This is the long link of a robot arm, between a flared collar at the shoulder (seam at z = 0) and the elbow housing. The collar's bore is 142 mm from z = −28 to 0 and 146 mm from 0 to 38, where its outside ends at 148 mm; a 4 mm dowel at −5 and 28 evenly spaced M6 screw tips at −16 reach in to radii of 69 and 67.7 mm, the dowel midway between two screws. The elbow's spigot, 137.94 mm across, enters 22 mm from z = 638 with a 3 mm dowel standing 3 mm proud at 634, in line with the collar's dowel, and 28 tapped M5 holes at 626, likewise spaced, all to be hidden under a flush band 24 mm wide and 1 mm thick; a hard stop bends the link by about 1090 N m at the shoulder and about 600 N m at the elbow, a harness runs inside, and 500 are needed a year.

The link must be light, and both ends are round fits, so I skim it from thin 6061-T6 tube with a 137 mm bore and a 148 mm outside.

At the shoulder, a dry pilot of 141.94 mm centres it in the collar. Behind that, a 145.8 mm seat leaves 0.1 mm all round for epoxy, which carries the bending and stays away from the screw threads. A 4.02 mm slot takes the dowel. The screw tips stand in 7 mm holes, as a catch should the bond fail.

At the elbow, the tube is bored to 138 mm and its outside drops to 146 mm under the band. Each M5 head gets a flat seat 10.2 mm wide, so it pulls squarely. The seats and holes leave about 820 mm² of wall there, and 600 N m gives about 21 MPa, low for this alloy.

The part in CadQuery (millimetres):

```python
"""Upper tube."""

import cadquery as cq

UPPER_ARM = 850  # J2 to J3
CLEARANCE = {5: 5.5, 6: 6.6}
BUTTON_HEAD = 0.55  # height of an ISO 7380 head, in thread diameters
SPOT_FACE = {5: 10.2, 6: 11.2}  # flat seats for these heads
LEAD = 0.5  # lead-in chamfer
PLAY = 0.06  # spigots and the dry pilot, off the shaft's diameter


class Coupling:
    """A spigot in a socket, clocked by a dowel, with a ring of radial screws on sunk flat seats under a band; z = 0 is the band's edge."""

    def __init__(self, r, band, bore, inner, depth, screw, count, screw_at, pin, band_t=1):
        self.r = r  # outside
        self.band = band  # width of the band
        self.bore = bore  # radius of the socket
        self.inner = inner  # radius inside the spigot
        self.depth = depth  # of the spigot's end
        self.screw = screw
        self.count = count
        self.screw_at = screw_at
        self.pin = pin
        self.seat = r - band_t  # radius under the band
        self.pin_at = pin + 1
        self.slot_w = pin + 0.02
        self.slot_depth = 2 * pin
        self.floor = self.seat - BUTTON_HEAD * screw  # radius under the heads


# After each coupling: the load on it in the hardest stop, and what its ring of screws grips by friction.
SHOULDER_END = Coupling(r=88, band=32, bore=81, inner=71, depth=28, screw=6, count=28, screw_at=16, pin=4)  # 27 of 45 kN
ELBOW_END = Coupling(r=74, band=24, bore=69, inner=61, depth=22, screw=5, count=28, screw_at=12, pin=3)  # 18 of 32 kN
LARGE_BRANCH = 125  # axis to the far edge of the branch's band
MEDIUM_BRANCH = 111
UPPER_TUBE = UPPER_ARM - LARGE_BRANCH - MEDIUM_BRANCH + ELBOW_END.band
UPPER_COLLAR = 38
COLLAR_STEP = 1
BOND, BOND_TRAP = 0.1, 1  # epoxy between collar and tube, and the room for its excess
CATCH_HOLE = 7  # in the tube, round the tip of each coupling screw
UPPER_BORE = 137


def coupling_screws(c, z, d, r0, r1):
    """A ring of radial cylinders from radius r0 to r1, at the screws of a coupling whose band's edge is at z."""
    cylinder = cq.Solid.makeCylinder(d / 2, r1 - r0, cq.Vector(r0, 0, z - c.screw_at), cq.Vector(1, 0, 0))
    return cq.Compound.makeCompound([
        cylinder.rotate(cq.Vector(0, 0, 0), cq.Vector(0, 0, 1), (k + 0.5) * 360 / c.count)
        for k in range(c.count)
    ])


def key_slot(c):
    """Length of the slot in a tube's end that takes its collar's dowel."""
    return c.depth - c.pin_at + c.pin / 2 + 1


wide = SHOULDER_END
slim = ELBOW_END
length = UPPER_TUBE
collar = UPPER_COLLAR
bore = UPPER_BORE

pilot, seat = wide.inner - PLAY / 2, slim.r - COLLAR_STEP - BOND

# Tube with the pilot and collar seat below, and the socket and band seat above
tube = (
    cq.Workplane("XZ")
    .moveTo(bore / 2, -wide.depth)
    .lineTo(pilot - LEAD, -wide.depth)
    .lineTo(pilot, -wide.depth + LEAD)
    .lineTo(pilot, BOND_TRAP - 0.5)
    .tangentArcPoint((0.5, 0.5))
    .lineTo(seat - LEAD, BOND_TRAP)
    .lineTo(seat, BOND_TRAP + LEAD)
    .lineTo(seat, collar)
    .lineTo(slim.r, collar)
    .lineTo(slim.r, length - slim.band)
    .lineTo(slim.seat, length - slim.band)
    .lineTo(slim.seat, length)
    .lineTo(slim.bore + LEAD, length)
    .lineTo(slim.bore, length - LEAD)
    .lineTo(slim.bore, length - slim.depth - 1)
    .lineTo(bore / 2, length - slim.depth - 1)
    .close()
    .revolve(360, (0, 0, 0), (0, 1, 0))
)

# Catch holes and dowel slot of the shoulder end
tube = tube.cut(coupling_screws(wide, 0, CATCH_HOLE, wide.inner - (slim.r - bore / 2), wide.inner))
tube = tube.cut(
    cq.Workplane("XY", origin=(pilot, 0, -wide.depth))
    .box(2 * slim.r - bore, wide.slot_w, key_slot(wide), centered=(True, True, False))
)

# Dowel slot and screw holes of the socket
tube = tube.cut(
    cq.Workplane("XY", origin=(slim.bore, 0, length - slim.slot_depth))
    .box(2 * (slim.r - slim.bore), slim.slot_w, slim.slot_depth, centered=(True, True, False))
)
tube = tube.cut(coupling_screws(slim, length, SPOT_FACE[slim.screw], slim.floor, slim.floor + slim.screw))
tube = tube.cut(coupling_screws(slim, length, CLEARANCE[slim.screw], slim.bore - 1, slim.floor))

result = tube
```
